A robot arm's swing is limited by rubber blocks that stand on cast iron stops. This part lets a block be fixed to its stop and changed after a crash.

- The block is 44 × 50 mm in plan, with 4 mm corners, and 30 mm high. It is bonded to this part.
- The stop's face is flat and 48 mm wide across the block's 44 mm side. It has two M6 threads, 11 mm deep, 26 mm apart on the centre line that runs along the 50 mm side.
- The block has an 11 mm hole over each thread, for the screw's head and the key.
- The drive's peak and the load press the block straight onto the stop with 87 kN. An overrun at full speed presses it with 420 kN and crushes it, and it is then changed.
- Indoor air with dust and splashes.
- 1,200 a year.

Rubber cannot hold a tight screw, so the screws need something stiff to clamp. A flat plate does that, and the stop behind it carries the load: 87 kN over 44 × 50 mm, less the block's two 11 mm holes, is about 44 MPa, straight through the thickness with no bending. Mild steel sheet is enough for that. At full speed, 420 kN make it about 210 MPa, which can pass the yield point of soft sheet and leave the plate squashed; it is bonded to the crushed block and is changed with it.

I cut it by laser from 3 mm DC01. The outline follows the block, 44 × 50 mm with 4 mm corners, so the bond covers the block's whole foot and nothing overhangs the 48 mm face. Two 6.6 mm holes clear the M6 screws. A 12 mm screw then has 9 mm in the thread and stays clear of its 11 mm end. Tumbling takes off the burrs, and powder coating keeps off rust.

The model, in FreeCAD:

```python
"""Buffer plate."""

import FreeCAD as App
import Part
from FreeCAD import Vector

CLEAR = {3: 3.4, 4: 4.5, 5: 5.5, 6: 6.6, 8: 9, 10: 11, 12: 13.5, 16: 17.5}
BUFFER_SIZE = (44, 50, 30)
BUFFER_PLATE = 3
BUFFER_SCREWS = [(0, -13), (0, 13)]


def pad(width, height, thickness, radius):
    """A plate with round corners, centred on the origin."""
    box = Part.makeBox(width, height, thickness, Vector(-width / 2, -height / 2, 0))
    corners = [e for e in box.Edges if abs(e.BoundBox.ZLength - thickness) < 0.01]
    return box.makeFillet(radius, corners)


plate = pad(*BUFFER_SIZE[:2], BUFFER_PLATE, 4)
screws = [Part.makeCylinder(CLEAR[6] / 2, BUFFER_PLATE, Vector(x, y, 0)) for x, y in BUFFER_SCREWS]
plate = plate.cut(screws)

result = plate
Part.show(result)
```
